- Seats one upright guide rail of a wafer lift on the back of a 6 mm thick aluminium web. Each lift has two, left and right, so 120 are needed a year.
- Datum: the rail's axis at mid-length, on the web's back face.
- Rail: size 9, 9 mm wide, 115 mm long, six M3 x 8 screws at 20 mm pitch with 5 mm below the rail's foot. The foot lies 6 mm off the web and needs a straight edge to lie against.
- Guide blocks, 20 mm wide, run along the rail; their undersides are 2 mm above its foot.
- Web: holes for M5 screws from the front, 9.5 mm outboard of the axis, at 0 and ±43 mm; the screws, M5 x 12 on 1 mm washers, stand out 5 mm; 3 mm dowels on the same line at ±52 mm, standing out 4.5 mm. It ends 15.5 mm outboard.
- Load: a jammed lift pulls a block off the web with 240 N x 41.5 / 60 x 0.74 = 123 N.
- Cleanroom, 20 to 25 °C.

The bar's screws come from the front, so they could also sit under the rail, between its own. Beside it they keep their threads out of its seat; they hold in 5 mm of thread in either place. The bar is 21 mm wide: 6 mm inboard of the rail's axis and 15 mm outboard, where three M5 threads and two dowel holes share a line.

Nothing there may touch the passing guide blocks. The outboard part is 7 mm thick, and its top is a shoulder 1 mm above the rail's seat. That gives the rail its straight edge and leaves 1 mm under the blocks. Screws and dowels end below its surface.

Under the rail the bar is 6 mm thick, so the M3 screws hold in 5 mm of thread and end 1 mm short of the web.

It is milled from 304 stainless, which needs no coating in a cleanroom, so seat and shoulder stay as cut. Both are milled in one set-up with the dowel holes, which therefore place the rail.

All holes are symmetrical about mid-length. Turned end for end, the same bar fits the other side.

CAD program (CadQuery, mm):

```python
"""Guide bar. The origin is on the rail's axis at mid-length, on the rail's seat, 6 mm off the web; x runs along the rail, y outboard, z away from the web."""

import cadquery as cq

BOTH = (-1, 1)
RAIL_W = 9
RAIL_PITCH = 20
SHOULDER = 1  # the milled edge that each rail lies against
DOWEL_PLAY = 0.03

BAR_X, BAR_L, BAR_T, BAR_IN, BAR_OUT = 92, 116, 6, 6, 15
BAR_SCREW_X, BAR_SCREW_PITCH = 101.5, 43
BAR_DOWEL_OFF = 52
BAR_DOWEL_D = 3
LIFT_HOLES = 6

screw_y = BAR_SCREW_X - BAR_X

bar = (
    cq.Workplane("YZ")
    .polyline([
        (-BAR_IN, -BAR_T),
        (BAR_OUT, -BAR_T),
        (BAR_OUT, SHOULDER),
        (RAIL_W / 2, SHOULDER),
        (RAIL_W / 2, 0),
        (-BAR_IN, 0),
    ])
    .close()
    .extrude(BAR_L / 2, both=True)
)

bar = (
    bar.copyWorkplane(cq.Workplane("XY", origin=(0, 0, SHOULDER)))
    .rarray(RAIL_PITCH, 1, LIFT_HOLES, 1)
    .hole(3)
    .pushPoints([(k * BAR_SCREW_PITCH, screw_y) for k in (-1, 0, 1)])
    .hole(5)
    .pushPoints([(s * BAR_DOWEL_OFF, screw_y) for s in BOTH])
    .hole(BAR_DOWEL_D + DOWEL_PLAY)
)

result = bar
```
